A motor-driven screw moves a pipette's pistons through this part, which ends in a magnetic coupling. Datum: the coupling face at home, on the screw's axis; millimetres.

- Travel: 17 up, 6.5 down.
- Screw: stainless, 4 × 1 thread from z = 27.7 to 58.2; its lower end is at z = 25.5.
- Magnet: Ø8 × 8, lower face at z = 0, to be carried here against a 20 N pull. A steel keeper touches it with a nose Ø6.5 and 0.9 high, on a rim Ø10.
- Chassis: bore Ø11.4, with two opposite slots 2.1 wide from z = 31 to 58. They must stop rotation and end the travel. Its rear face is at y = 7.6.
- An optical fork behind the chassis, 3 wide and open from y = 7 to 11, has its beam at z = 55. Home is where the beam is met.
- Load: 107 N downward, 60 N mm.
- Use: 15 to 40 °C, no steam.
- 5,000 a year.

The length follows from the travel. At the top of the stroke the magnet rises to 0.5 mm below the screw's end, so the body is hollow above the magnet and the screw runs inside it. The thread sits at the upper end and is 8 mm long, twice its diameter. Under 107 N its flanks carry about 107 / (π × 3.5 × 0.5 × 8) = 2.4 N/mm².

Two lugs, 1.8 mm wide and 3.5 mm high, run in the slots. They hold the torque with 60 / (2 × 6.5) = 4.6 N each, and meet the slots' ends after 17 mm up and 6.5 mm down. The rear lug carries a flag that runs 0.2 mm outside the chassis, with its end at the beam at home.

The magnet rests on a shoulder. A lip is staked hot over its edge, down to 7.3 mm, which the keeper's 6.5 mm nose still enters.

Acetal slides well on stainless steel and can be staked. It must be black: natural or white acetal lets infrared through, and the flag is only 1.4 mm thick at its end. The body is injection moulded, then the thread is tapped.

The part in CadQuery (millimetres):

```python
"""Drive nut. Its lip is staked hot over the magnet's edge.

The brief's datum, the coupling face at home, lies at z = 117 here.
"""

import cadquery as cq

BLOW_OUT = 2.5
EJECT = 4
DOWN = BLOW_OUT + EJECT
MAGNET_H = 8
MAGNET_SEAT = 8.25
LIP_D = 7.3
LIP_T = 0.5
COUPLING_Z = 117
CASE_HALF = 7.3
CASE_Y = 7.6
CASE_Z0 = 148
LEAD_D = 4
NUT_Z0, NUT_Z1, LUG_W, LUG_H, FLAG_Y = 151.5, 159.5, 1.8, 3.5, 9.7
LUG_Z = CASE_Z0 + DOWN
SENSOR_Z = 172


def revolved(*points):
    """A body of revolution about Z from (radius, height) corners."""
    return cq.Workplane("XZ").polyline(points).close().revolve(360, (0, 0, 0), (0, 1, 0))


seat, lip, end, floor = MAGNET_SEAT / 2, LIP_D / 2, COUPLING_Z - LIP_T, COUPLING_Z + MAGNET_H
nut = revolved((0, end), (5.1, end), (5.45, LUG_Z), (5.4, LUG_Z + 2), (3.9, LUG_Z + 2.5), (3.8, NUT_Z1), (0, NUT_Z1))
for width, height in ((FLAG_Y + CASE_HALF, LUG_H), (FLAG_Y - CASE_Y - 0.2, SENSOR_Z - LUG_Z)):  # two lugs, and the sensor's flag on the rear one
    nut = nut.union(
        cq.Workplane("XY", origin=(0, 0, LUG_Z))
        .moveTo(0, FLAG_Y - width / 2)
        .rect(LUG_W, width)
        .extrude(height, taper=0.6)
    )
nut = nut.cut(revolved((0, end), (lip, end), (lip, COUPLING_Z), (seat, COUPLING_Z), (seat - 0.1, floor), (3.5, floor), (3.15, NUT_Z0), (LEAD_D / 2, NUT_Z0), (LEAD_D / 2, NUT_Z1), (0, NUT_Z1)))

result = nut
```
